A light robot car needs grip on smooth classroom floors. Please design its tyre; we use 4,000 a year.

It goes on a rigid plastic rim 59 mm in diameter and 10 mm wide, with a bead 0.25 mm high round the middle. Bench workers fit it by hand, without adhesive, and it must not creep round the rim. The rolling diameter should be about 70 mm, because the axle height is set at 35 mm. The motor plate is 8 mm inward of the rim's middle plane.

Each tyre carries up to 16 N. The motor can apply 0.08 N m at stall, and the car pivots on one stopped tyre when it turns.

Holding without adhesive calls for stretch, so the material is natural rubber, cured in a compression mould. The free bore is 57.7 mm; on a 59 mm rim it stretches 2.2% and closes over the bead. That is little enough to fit by hand, and 0.5 mm chamfers on the bore help it over the rim's edge.

The tyre is 70 mm across as moulded, about 71 once stretched, and 10 mm wide, leaving 3 mm to the motor plate. Its wall is 6.15 mm thick.

Sixty grooves, each 1 mm wide and 0.7 mm deep, leave ribs about 2.7 mm wide across the tread. They run parallel to the axle through the full width, so the two mould halves part on the middle plane and pull straight off. The tread's outer edges have an 0.8 mm radius.

The part in build123d (millimetres):

```python
"""Tyre."""

from build123d import *

TYRE_D, TYRE_W, TYRE_EDGE = 70, 10, 0.8
RIBS, GROOVE_W, GROOVE_DEEP = 60, 1, 0.7
TYRE_STRETCH = 0.65  # a side, 2.2%
RIM_D = 59

with BuildPart() as tyre:
    with BuildSketch():
        Circle(TYRE_D / 2)
        Circle(RIM_D / 2 - TYRE_STRETCH, mode=Mode.SUBTRACT)
    extrude(amount=TYRE_W / 2, both=True)
    rings = tyre.edges().filter_by(GeomType.CIRCLE).sort_by(SortBy.RADIUS)
    fillet(rings[2:], TYRE_EDGE)
    chamfer(rings[:2], 0.5)
    with BuildSketch():
        with PolarLocations(TYRE_D / 2, RIBS, 180 / RIBS):
            SlotOverall(2 * GROOVE_DEEP, GROOVE_W)
    extrude(amount=TYRE_W, both=True, mode=Mode.SUBTRACT)

result = tyre.part
```
